Lock a hinged arm up or down: that is this pin's whole task, in an analyzer whose operators wear gloves and may not have to pull harder than 20 N. It slides in the arm, square to the pivot axis, from which all distances are measured.

The fixed pivot block, stainless steel, has a round nose of 5 mm radius with two sockets, 3.00 mm across and 2.8 mm deep. The arm, of PEEK, guides the pin in a 6.0 mm bore from 6.5 to 14 mm, where a step ends its travel. A spring, 4.4 mm outside and 3.6 inside, pushes on its back at 11 mm. A bought stainless dowel, 3 m6, runs through the spring to the knob and must be held firmly in the pin; its end lies at 7.5 mm.

Foam under the arm loads the latched tip sideways: 4 N x 25.75 mm / 3.75 mm = 27 N. The pin is drawn under this load. Any play lets the arm rise. Ethanol wipes, some acid vapour. 200 a year.

The pin is drawn while 27 N press on its side, so friction sets the pull. Phosphor bronze slides on the stainless socket without seizing. I estimate 16 N at the knob, still to be tested against the limit of 20.

It is turned from bar in two diameters. The tip is 2.97 mm across, 0.03 mm less than its socket, and 2.5 mm long, so it ends 0.3 mm short of the bottom. Its shoulder meets the nose instead. A 0.3 mm taper at the end helps it find the hole. The load bends it at the shoulder with 27 x 1.25 / 2.57 = 13 MPa, which is little for bronze.

The body is 5.97 mm across, again with 0.03 mm of play, and 6 mm long, from the nose to the spring. From 11 mm its back can move 3 mm before the bore's step stops it, and the tip is then 0.5 mm clear of the nose.

A blind hole in the back, reamed to 2.98 mm and 3.7 mm deep, holds the dowel by a press fit, with 1.5 mm of wall round it.

The model, in OpenSCAD:

```openscad
// Latch pin.

$fn = 96;

PIVOT_R = 5;
LATCH_HOLE = 3;
LATCH_PLAY = 0.03;
LATCH_D = 6 - LATCH_PLAY;
LATCH_TIP = 2.5;
LATCH_BACK = 11;
eps = 0.01;

// A hole down from the origin, open at the top.
module hole(d, depth) {
    translate([0, 0, -depth])
        cylinder(d = d, h = depth + eps);
}

// A blind fit, drilled a little deeper.
module reamed(d, depth) {
    hole(d, depth);
    hole(round((d - 0.15) * 10) / 10, depth + 0.5);
}

LATCH_OUTSIDE = [
    [1.2, PIVOT_R - LATCH_TIP],
    [(LATCH_HOLE - LATCH_PLAY) / 2, PIVOT_R - LATCH_TIP + 0.3],
    [(LATCH_HOLE - LATCH_PLAY) / 2, PIVOT_R],
    [LATCH_D / 2, PIVOT_R],
    [LATCH_D / 2, LATCH_BACK]
];
STEM_D = 2.98;
STEM_SEAT = 3.7;

module solid_of(outside) {
    rotate_extrude()
        polygon(concat(
            [[0, outside[0][1]]],
            outside,
            [[0, outside[len(outside) - 1][1]]]
        ));
}

module pin() {
    difference() {
        solid_of(LATCH_OUTSIDE);
        translate([0, 0, LATCH_BACK])
            reamed(STEM_D, STEM_SEAT);
    }
}

pin();
```
